Dust must stay out of a small fan's bearings. The tube that holds them ends just below the flat outer face of the motor housing, and this part closes it off. Datum: the shaft axis.

- Face to cover: flat, 23.6 mm across, with air flowing past its edge.
- Openings in it: a 7.2 mm hole at the centre, and a 3 × 5 mm window for the leads, from 6.7 to 9.7 mm out. A 2.2 mm groove carries the leads on outward from there.
- The bearing tube ends 0.3 mm below the face; nothing that turns reaches it.
- The nearest part in front is 6.2 mm away.
- Air 55 °C, with a warm motor behind.
- 300,000 a year, fitted after the motor.

A self-adhesive disc is the cheapest closure here, as nothing presses on it and nothing turns against it. It is polyester film, 0.1 mm thick and die-cut.

The diameter is 19.6 mm. That closes the bearing hole with a 6.2 mm ring of film round it, and covers the lead window except for slivers at its two outer corners. The leads' groove stays open beyond the disc.

A rim of 2 mm remains between the film and the housing's edge. It allows for placement by hand and keeps the film's edge out of the air stream, which could lift it.

The part in CadQuery (millimetres):

```python
"""Hub label."""

import cadquery as cq

FILM = 0.1
HUB_LABEL_D = 19.6

result = cq.Workplane("XY").circle(HUB_LABEL_D / 2).extrude(FILM)
```
